Close the operator's end of a robot cell's steel plinth, and bring mains, air and two sensor plugs in through it.

The plinth is an upside-down channel of 4.76 mm mild steel, 450 mm wide and 195 high, with 10.76 mm outside radii at its upper edges. Measure from the floor and the plinth's centre line. The mains gland and the air fitting have M20 threads and sit at x = -30 and 30, 88 mm up. A raised oval rim, 136 x 84 mm, is welded round them on the same height. The two sensor sockets have M16 threads and 20 mm heads; they go above the rim, at x = ±62, 146 mm up. All four are held by nuts behind.

Pallet trucks and feet will hit it. It stands in a dry, dusty hall. We need 60 a year.

The plate is laser cut from the same 4.76 mm S235 as the channel, so the two weld evenly and it takes the same knocks. It covers the channel's end: 450 x 195 mm, with upper corners of 10.76 mm that follow the bends. The lower corners stay square on the floor.

The gland and air fitting get 20.2 mm holes and the sockets 16.5 mm holes, so the threads pass freely and the nuts clamp on flat plate. The rim's top is at 88 + 42 = 130 mm and the sockets' heads begin at 136 mm, 6 mm higher. The rim's round ends, centred at x = ±26, fall away under the sockets, so the gap between rim and head is √(36² + 58²) - 42 - 10 = 16 mm.

A 22 x 6 mm vent slot lies beside the rim, centred at x = -96 and 88 mm up. Its near end is 17 mm from the rim. There are no bends, so the piece is flat when it goes to the welder.

CAD program (build123d, mm):

```python
"""Plinth front."""

from math import radians, sin, tan
from build123d import *

PLINTH_W, PLINTH_H, PLINTH_T, PLINTH_R = 450, 195, 4.76, 6
PLINTH_Y0 = -1200
OVAL_Z = 88
PLINTH_TABS = [(-62, 146), (62, 146)]
INLET_X, PLINTH_SOCKET_HOLE = 30, 16.5
PLINTH_VENT = (-96, 22, 6)  # beside the rim: x, length and height


def outline(points, plane=Plane.XZ):
    """A face through (u, v) corners. A third number breaks that corner: a chamfer if positive, a radius if negative."""
    edges, ends = [], []
    for k, p in enumerate(points):
        a, b, c = (Vector(*q[:2]) for q in (points[k - 1], p, points[(k + 1) % len(points)]))
        u, v, size = (a - b).normalized(), (c - b).normalized(), p[2] if len(p) > 2 else 0
        half = radians(u.get_angle(v)) / 2
        back = size if size >= 0 else -size / tan(half)
        ends.append((b + u * back, b + v * back))
        if size > 0:
            edges.append(Edge.make_line(*ends[-1]))
        elif size < 0:
            edges.append(Edge.make_three_point_arc(ends[-1][0], b + (u + v).normalized() * (size - size / sin(half)), ends[-1][1]))
    edges += [Edge.make_line(p[1], q[0]) for p, q in zip(ends, ends[1:] + ends[:1]) if (p[1] - q[0]).length > 1e-6]
    return plane * Face(Wire.combine(edges)[0])


def facing(point, normal):
    return Location(Plane(point, z_dir=normal))


def holes(places, d, depth, sunk=0, blind=False):
    """Holes down from each place; with sunk, the 90 degree seat of an ISO 10642 screw of that size. A blind one ends in the drill's point."""
    head, rise = 1.12 * sunk, 0.14 * sunk  # the cone runs on above the head, where the wall curves up
    mouth = [(0, 3), (head + rise, 3), (head + rise, rise), (d / 2, d / 2 - head)] if sunk else [(0, 0), (d / 2, 0)]
    tool = Solid.revolve(outline(mouth + [(d / 2, -depth), (0, -depth - 0.3 * d * blind)]), 360, Axis.Z)
    with Locations(*places):
        add(tool, mode=Mode.SUBTRACT)


def along_y(y):
    return Plane.XZ.offset(-y)


def plinth_outline():
    return [(-PLINTH_W / 2, 0), (-PLINTH_W / 2, PLINTH_H), (PLINTH_W / 2, PLINTH_H), (PLINTH_W / 2, 0)]


def plinth_sockets():
    return [facing((x, PLINTH_Y0, z), (0, -1, 0)) for x, z in PLINTH_TABS]


def inlet_places():
    return [facing((x, PLINTH_Y0, OVAL_Z), (0, -1, 0)) for x in (-INLET_X, INLET_X)]


with BuildPart() as front:
    corner = -PLINTH_R - PLINTH_T
    extrude(outline([(x, z, corner if z else 0) for x, z in plinth_outline()], along_y(PLINTH_Y0)), PLINTH_T, dir=(0, 1, 0))
    holes(plinth_sockets(), PLINTH_SOCKET_HOLE, PLINTH_T)
    holes(inlet_places(), 20.2, PLINTH_T)
    with BuildSketch(along_y(PLINTH_Y0)):
        with Locations((PLINTH_VENT[0], OVAL_Z)):
            SlotOverall(*PLINTH_VENT[1:])
    extrude(amount=-PLINTH_T, mode=Mode.SUBTRACT)

result = front.part
```
